This is the output of a robot joint's planetary gear: three planets push it round, and the next link is bolted to it. Depth is counted from its front face.

The output bearing's inner ring has a 40 mm bore and lies from 3.5 to 8.5 mm deep; a sleeve of the same bore fills the space in front. The planets are 7 mm wide, start 10.35 mm deep behind a 0.2 mm shim, and turn on 6 mm hardened rollers on a 31.5 mm circle at 0, 120 and 240°. The link has six M4 screws on a 30 mm circle from 30°, and a 3 mm dowel on that circle at 180°. A 6 mm cable tube is fixed in the centre.

Peak torque is 61 N m. There is grease behind the piece, and none may come out at the front. Yearly need: 800.

Each roller is pushed with 61 / (3 × 0.01575) = 1,290 N, about 4 mm behind its support. The carrier therefore fills all the depth there is, 10 mm, so that the rollers are held over their whole seat. The pressure at the mouth of each hole is then about 150 MPa, well within 7075-T6, which also gives strong M4 threads.

It is a turned disc. Bearing seat, front face and bore are cut in one chucking, so the link runs true with the bearing. The seat is 40.01 mm, a light press fit, and a 43 mm shoulder behind the ring takes its thrust.

The roller holes are reamed 0.02 mm under size, right through, and the rollers stand flush with the front. The M4 threads go through too, for full length. Both are safe for the grease: pressed rollers close the one, and a screw with thread locker in every hole closes the other.

CAD program (CadQuery, mm):

```python
"""Output carrier 60."""

import cadquery as cq

PRESS = 0.02  # interference of a ground pin in a reamed hole, on the diameter
SLIP = 0.04  # clearance of a pilot or a bonded seat, on the diameter
LEAD = 0.3
DOWEL = 3
LIP = 3.5
CROSS_WIDTH = 5
CARRIER = 10
TUBE_D = 6

flange, bolts, bolt, pin, module = 40, 15, 4, 6, 0.5
sun, planet = 19, 44
orbit = module * (sun + planet) / 2

bore = (TUBE_D + SLIP) / 2
seat = (flange + PRESS) / 2
rim = (flange + 3) / 2
shoulder = LIP + CROSS_WIDTH

piece = (
    cq.Workplane("XZ")
    .polyline([(bore, 0), (seat, 0), (seat, -shoulder), (rim, -shoulder), (rim, -CARRIER), (bore, -CARRIER)])
    .close()
    .revolve(360, (0, 0, 0), (0, 1, 0))
    .faces("<Z or >Z")
    .edges()
    .chamfer(LEAD)
)

# No open hole lets the grease out: frame 60 has a screw in every thread
piece = piece.copyWorkplane(cq.Workplane("XY")).polarArray(bolts, 30, 360, 6).hole(bolt)

# reamed dowel hole with a drilled tip
r, depth = (DOWEL - PRESS) / 2, 6
dowel = (
    cq.Workplane("XZ", origin=(-bolts, 0, 0))
    .polyline([(0, 0), (r, 0), (r, -depth), (0, -depth - 0.6 * r)])
    .close()
    .revolve(360, (0, 0, 0), (0, 1, 0))
)
piece = piece.cut(dowel)

# roller holes, countersunk at the back
back = cq.Plane(origin=(0, 0, -CARRIER), xDir=(1, 0, 0), normal=(0, 0, -1))
piece = (
    piece.copyWorkplane(cq.Workplane(back))
    .polarArray(orbit, 0, 360, 3)
    .cskHole(pin - PRESS, pin + 2 * LEAD, 90)
)

result = piece
```
